One water circuit of the toy needs a small spring accumulator, and this is its housing. It lies level on the console, in line between a hand-pumped cylinder and the grab, so water must pass through it at all times.

Put x = 0 at the ports' axis. One soft tube, 4 mm outside and 2 mm inside, arrives from above and one from the side. The piston has a seal for a 12 mm bore, with lips 12.9 mm across when free. It is 7 mm long and moves 17 mm, until its rod meets the collar. Its spring is 10.8 mm outside and 37 mm long when the piston is home. A snap collar closes the end; it has a 15.35 mm bore and two opposite windows, 4.6 mm wide, from 1.1 to 3.5 mm behind the mouth. The console's deck is 7.7 mm below the axis and has 3 mm press holes at x = 14 and 30. From x = 41 to 80 it has an opening 15.4 mm wide, into which the 18 mm collar dips. Pressure is 0.24 MPa in use, 1 MPa at worst. We make 50,000 a year.

Piston and spring need 7 + 37 = 44 mm behind the floor. With the floor at x = 4, clear of the ports, the mouth lies at x = 48. The closed end reaches back to x = -3.2, so the barrel is 51.2 mm long. Polypropylene is cheap, stands water and gives a smooth bore straight from the mould.

The bore is 12 mm at the floor and widens by 0.2° a side, so that the core comes out. With 15 mm outside, the wall is still 1.35 mm where the lead-in starts, and 1 MPa would make about 4.6 MPa there. The lead-in widens to 13.2 mm and takes the seal's lips. It leaves 0.9 mm of wall at the rim, but the seal keeps the water short of x = 27.

Both ports open into a narrow chamber ahead of the floor, so the piston never covers them and water always passes. Each spigot is 2.8 mm with a sharp 3.3 mm barb, which stretches the 2 mm tube and holds it without a clamp. Two 3 mm pegs underneath press into the deck. Two ramps 0.8 mm high catch the collar's windows. The worst pressure sets their height: at 1 MPa the stopped piston pushes the collar with 113 N, and behind the collar sits a pressed spring. Ramps 0.6 mm high would hold it on only 2 x 4 x 0.425 = 3.4 mm². That makes 33 MPa, about where polypropylene yields. At 0.8 mm they hold it on 2 x 4 x 0.625 = 5 mm², which brings this down to 23 MPa. They measure 16.6 mm across, so they stay inside the 18 mm collar.

The part in build123d (millimetres):

```python
"""Relief barrel. It lies in the grab's circuit and takes up the water that a closed grab has no room for.

x runs from the ports' axis to the mouth, y points up and z points to the side port."""

import math
from build123d import *

FINE = 0.6                                  # default draft; each feature here sets its own
CUT, APART = Mode.SUBTRACT, Mode.PRIVATE
LARGE = dict(bore=12, outer=15, neck=9, floor=4, piston=7, front=1.8, button=6.6, waist=5.2, core=8.4, rod=(8, 4.4), pin=3, skirt=5)
BORE_DRAFT = 0.2
MOUTH_LEAD = (0.6, 1.2)
SPIGOT, SPIGOT_BARB, SPIGOT_NOSE, SPIGOT_BORE, TUBE = 2.8, 3.3, 2.4, 1.4, 4          # for soft tube 4 x 2
SPIGOT_LENGTH, SPIGOT_CONE = 7, 3
SPIGOT_TIP = 13
BARB, BARB_WIDTH = 0.8, 4                   # high enough to hold the collar at 1 MPa
RELIEF_BARREL = 48
SPINE_TOP = 30
RELIEF = (-72, 37.7)
RELIEF_PEGS = (14, 30)


def taper(depth, draft=FINE):
    return abs(depth) * math.tan(math.radians(draft))


def joined(bends):
    """A face from bends (start, middle, end) with a straight line from each to the next; a sharp corner has no middle."""
    edges = []
    for (a, middle, b), after in zip(bends, bends[1:] + bends[:1]):
        if middle is not None:
            edges.append(Edge.make_three_point_arc(a, middle, b))
        edges.append(Edge.make_line(b, after[0]))
    return Face(Wire(edges))


def corners(*points):
    """A sketch through corners (x, y) or (x, y, radius). Like all sketches here it is drawn for a given inset."""
    area = sum(a[0] * b[1] - a[1] * b[0] for a, b in zip(points, points[1:] + points[:1]))
    points = points if area > 0 else points[::-1]

    def sketch(inset=0):
        bends = []
        for before, here, after in zip(points[-1:] + points[:-1], points, points[1:] + points[:1]):
            p = Vector(*here[:2])
            a, b = (p - Vector(*before[:2])).normalized(), (Vector(*after[:2]) - p).normalized()
            turn = math.atan2(a.cross(b).Z, a.dot(b))
            p += Vector(-a.Y - b.Y, a.X + b.X) * (inset / (1 + a.dot(b)))
            if len(here) == 2 or not here[2]:
                bends.append((p, None, p))
                continue
            r = max(here[2] - math.copysign(1, turn) * inset, 0.2)
            leg = r * math.tan(abs(turn) / 2)
            bends.append((p - a * leg, p + (b - a).normalized() * (r / math.cos(turn / 2) - r), p + b * leg))
        return joined(bends)
    return sketch


def disc(x, y, d):
    return lambda inset=0: Face(Wire.make_circle(d / 2 - inset, Plane((x, y, 0))))


def plate(x0, x1, y0, y1, r=0):
    return corners((x0, y0, r), (x1, y0, r), (x1, y1, r), (x0, y1, r))


def placed(solid, mode):
    return solid if mode == APART else add(solid, mode=mode)


def pad(sketch, z0, z1, draft=FINE, inset=0, edge=0, lead=0, on=Plane.XY, mode=Mode.ADD):
    """Extrudes a sketch from z0 to z1. It narrows toward z1 by the draft; its edge there is rounded (edge) or chamfered (lead)."""
    slope, way = math.tan(math.radians(draft)), math.copysign(1, z1 - z0)
    levels = [(z0, 0), (z1 - way * lead, 0), (z1, lead)] if lead else [(z0, 0), (z1, 0)]
    faces = [sketch(inset + more + slope * abs(z - z0)).moved(Pos(0, 0, z)) for z, more in levels]
    solid = Solid.make_loft([f.outer_wire() for f in faces], ruled=True) if draft or lead else Solid.extrude(faces[0], (0, 0, z1 - z0))
    if edge:
        solid = solid.fillet(edge, solid.edges().filter_by_position(Axis.Z, z1 - 0.001, z1 + 0.001).filter_by(Plane.XY))
    return placed(solid.moved(on.location), mode)


def pocket(sketch, z0, z1, draft=FINE, **more):
    """Cuts a sketch from its mouth at z0 to its floor at z1."""
    return pad(sketch, z0, z1, draft, mode=CUT, **more)


def both(sketch, half, draft=FINE, on=Plane.XY, mode=Mode.ADD, **more):
    """Extrudes a sketch to both sides, with draft from the middle."""
    if not draft and not more:
        return pad(sketch, -half, half, 0, on=on, mode=mode)
    return placed(pad(sketch, 0, half, draft, on=on, mode=APART, **more) + pad(sketch, 0, -half, draft, on=on, mode=APART, **more), mode)


def turned(profile, on=Plane.XY, mode=Mode.ADD):
    """Revolves corners (radius, z) about the z axis of a plane."""
    return placed(Solid.revolve(corners(*profile)().moved(Rot(0, 0, 45) * Rot(90, 0, 0)), 360, Axis.Z).moved(on.location), mode)


DOWN_Y = Plane((0, 0, 0), (1, 0, 0), (0, 1, 0))                        # a plane whose z is the piece's y


def bore(size, length):
    """A barrel's inside (radius, x) from its mouth, with a narrow chamber at the closed end, where the port opens clear of the seal."""
    r, neck, floor = size["bore"] / 2, size["neck"] / 2, size["floor"]
    mouth = r + taper(length - floor, BORE_DRAFT)
    return [(r + MOUTH_LEAD[0], length), (mouth, length - MOUTH_LEAD[1]), (r, floor), (neck - 1.4, floor), (neck - 1.5, -1.8), (0, -1.8)]


def barrel_tube(size, length):
    neck, floor, outer = size["neck"] / 2, size["floor"], size["outer"] / 2
    turned([(0, -3.2), (neck - 0.8, -3.1), (neck, -2.3), (neck, floor - 2), (outer, floor - 1.2), (outer, length), *bore(size, length)], on=Plane.YZ)


def hose_barb(tip, way=1):
    """The end of a spigot (radius, length): a cone that opens the tube, and a sharp edge that keeps it on."""
    edge = tip - way * SPIGOT_CONE
    return [(SPIGOT / 2, edge), (SPIGOT_BARB / 2, edge), (SPIGOT_BARB / 2 - 0.02, edge + way * 0.3), (SPIGOT_NOSE / 2, tip)]


def spigot(size, on=DOWN_Y, tip=SPIGOT_TIP):
    """The port across the closed end; the tube is pushed over it, up to a shoulder."""
    root, shoulder = size["neck"] / 2 - 1, tip - SPIGOT_LENGTH
    turned([(0, root), (TUBE / 2 - 0.1, root), (TUBE / 2 - 0.2, shoulder), (SPIGOT / 2, shoulder), *hose_barb(tip), (0, tip)], on=on)
    pocket(disc(0, 0, SPIGOT_BORE), tip, size["neck"] / 2 - 2, 0.5, on=on)


def barbs(size, length, angles=(0, 180)):
    """Ramps near the mouth, for the collar."""
    r, x = size["outer"] / 2, length - size["skirt"] + 1.6
    ring = turned([(r - 0.3, x), (r + BARB, x), (r + BARB, x + 0.5), (r - 0.3, x + 2)], Plane.YZ, APART)
    ramp = ring & both(plate(0, length, 0, 2 * r), BARB_WIDTH / 2, 0, mode=APART)
    for angle in angles:
        add(ramp.moved(Rot(angle, 0, 0)))


with BuildPart() as barrel:
    barrel_tube(LARGE, RELIEF_BARREL)
    spigot(LARGE)
    spigot(LARGE, Plane.XY)
    barbs(LARGE, RELIEF_BARREL)
    for x in RELIEF_PEGS:
        pad(disc(x, 0, 3), LARGE["outer"] / 2 - 0.7, RELIEF[1] - SPINE_TOP + 3, 0, lead=0.3, on=Plane.XZ)

result = barrel.part
```
